In a key duplicating machine a hand lever turns a short shaft, and an arm on that shaft moves the carriage through a link. This part is the arm. Distances are from the lever shaft's axis.

- Seat: a flat on the shaft, 4 mm out and 9 mm wide. An M5 screw comes through the shaft and reaches 11.5 mm out.
- Link: 36 mm between pivots. It turns on a shoulder screw, 6.96 mm diameter with a 12.2 mm long shoulder, which passes through the arm. Its far end runs on a straight line 9 mm above the axis.
- Carriage travel: at least 35 mm for no more than 120 degrees of lever swing.
- Two cast ribs end the stroke. They meet the arm's flanks, 6 mm from its centre line, between 13 and 25 mm out.
- Housing roof: 35 mm above the axis.
- Worst torque: 24 N m either way.
- Greased and enclosed; 400 a year.

Travel fixes the pivot's distance. At 24 mm out, a swing of 115 degrees moves the carriage by 40 mm. The arm then ends 30 mm from the axis and passes under the roof with about 4 mm to spare.

The arm is a plain bar 12 x 12 mm, sawn from cold-drawn C45 square bar, milled flat at the seat and zinc-plated. The width suits the stop ribs, and the thickness leaves the shoulder screw 0.2 mm of play. Drawn bar keeps that play, as it is at most 0.11 mm under size and never over; rolled plate can be several tenths too thick, and the screw would then clamp the link to the arm. The pivot hole is reamed to 7 mm, since a drilled bore is too rough to turn on; 2.5 mm of metal remains around it.

24 N m means 1,000 N at the pivot, square to the arm. At the seat, 20 mm lower, that bends the bar to about 70 MPa, which is easy. The screw has the harder job: prising over the edge of a 9 mm flat pulls it with about 4.5 kN. The link's slant adds to that. At the end of the stroke where the arm leans 62 degrees away from the carriage, the link lies only 24 degrees off the arm's line, and a lever forced back against a stuck carriage draws the arm off its seat with another 2.2 kN. That makes 6.7 kN, nearly all of the 7 kN or so with which a class 8.8 screw clamps, so the screw must be class 12.9. Its hole is therefore 12 mm deep, and the screw engages over 7.5 mm. The joint is to be tested at full torque, with the carriage held at that end of the stroke.

The model, in OpenSCAD:

```openscad
// Torque arm.

$fn = 96;

ARM_R = 24;
ARM_W = 12;
ARM_T = 12;
ARM_SEAT = 4;
PIVOT_D = 7;
BORE_D = 5;
BORE_DEPTH = 12;

eps = 0.01;

module torque_arm() {
    difference() {
        translate([-ARM_W / 2, -ARM_T / 2, ARM_SEAT])
            cube([ARM_W, ARM_T, ARM_R + ARM_W / 2 - ARM_SEAT]);

        translate([0, 0, ARM_SEAT - eps])
            cylinder(d = BORE_D, h = BORE_DEPTH + eps);

        translate([0, 0, ARM_R])
            rotate([90, 0, 0])
                cylinder(d = PIVOT_D, h = ARM_T + 2 * eps, center = true);
    }
}

torque_arm();
```
